Where a 45 mm coupler pin of 42CrMo4 passes through the 15 mm side plate of an excavator attachment, the joint needs backing on the outside. The pin's full diameter ends 13 mm beyond the plate's outer face, and the plate offers a flat land of 55 mm radius round the pin's centre. Held level, the attachment loads the front pin with 62 kN, half of it at each end. There are four such joints on each attachment and 30 attachments a year, so 120 pieces. They stand in rain and mud.

A plain ring lengthens the pin's seat. In the side plate alone, 31 kN on 45 × 15 mm is 46 MPa. A ring 10 mm thick makes the seat 25 mm long and brings this down to 28 MPa.

The same 10 mm leaves 3 mm of the pin standing out, as a step for the weld between pin and ring. The outside diameter is 76 mm. That leaves 17 mm of land on the side plate for the outer weld, which is 239 mm long, against 141 mm round the pin itself.

The hole is 45.4 mm, so the ring slips over the pin before welding. It is profile-cut from S355, which welds readily to the side plate, and needs no machining. The pin is less willing: 42CrMo4 hardens and can crack beside a weld laid cold. Pin and ring are therefore preheated to about 250 °C, welded with a low-hydrogen filler and left to cool slowly under a blanket.

The model, in CadQuery:

```python
"""Coupler ring."""

import cadquery as cq

WELD_GAP = 0.4  # on the diameter, where a round piece is welded into a cut hole
COUPLER_PIN = 45
COUPLER_RING = 76
RING_T = 10

result = (
    cq.Workplane("XY")
    .circle(COUPLER_RING / 2)
    .circle((COUPLER_PIN + WELD_GAP) / 2)
    .extrude(RING_T / 2, both=True)
)
```
